The crawler's hood is a shell of 2 mm steel sheet, 946 mm wide inside, and it needs a crossbar low down at each end. One design should serve both; that makes 200 a year.

At the nose, two hinge lugs hang from the bar, 82 mm in from each side wall. Their pins lie 35 mm below its underside, and each brings up to 1.5 kN from the gas struts. At the tail, the bar rests on two rubber buffers when the latches pull the hood shut.

Watch the tail bar when the hood opens. Seen from the hinge, the cooler's top corner is at a radius of 1,488 mm, and the tail wall's inner face is 1,528 mm away at the bar's height.

Rain and hosing down reach the inside.

The tail sets the size. Between the cooler's corner and the wall there are 40 mm; a 25 mm square tube leaves about 16 mm for the swing, and a 40 mm one would leave nothing.

The nose sets the strength. A lug 82 mm from the side wall bends the bar with 1,500 × 82 = 123 N m. A 25 × 25 × 2 mm tube with its rounded corners has 1,187 mm³, so it sees 104 MPa. The pins' offset adds some 34 MPa of shear, which a closed section takes well and an angle wouldn't. S235 is enough, and that ignores the help of the sheet beside it.

Both bars are sawn square to 946 mm, so they touch both side walls and set the hood's width while it is welded. The walls close the tube's ends. A 5 mm hole in the underside, 75 mm from the middle, vents it during welding and lets water out later.

The part in build123d (millimetres):

```python
"""Hood bow."""

from build123d import *

CUT = Mode.SUBTRACT
VENT = 5
VENT_AT = 75
HOOD_T = 2
HOOD_Y = 475
RAIL = 25
RAIL_T = 2


def at(origin, up=(0, 0, 1), x=None):
    return Plane(origin, x_dir=x, z_dir=up).location


def rod(d, start, way, length, mode=Mode.ADD):
    with Locations(at(start, way)):
        Cylinder(d / 2, length, align=(Align.CENTER, Align.CENTER, Align.MIN), mode=mode)


PZ = (0, 0, 1)


def tube(w, h, t, x0, x1):
    """Hollow section along X, w across Y and h across Z."""
    with BuildPart() as p:
        with BuildSketch(Plane.YZ.offset(x0)):
            RectangleRounded(w, h, 2 * t)
            RectangleRounded(w - 2 * t, h - 2 * t, t, mode=CUT)
        extrude(amount=x1 - x0)
    return p.part


with BuildPart() as p:
    add(tube(RAIL, RAIL, RAIL_T, HOOD_T - HOOD_Y, HOOD_Y - HOOD_T))
    rod(VENT, (VENT_AT, 0, -RAIL / 2), PZ, RAIL_T, CUT)

result = p.part
```
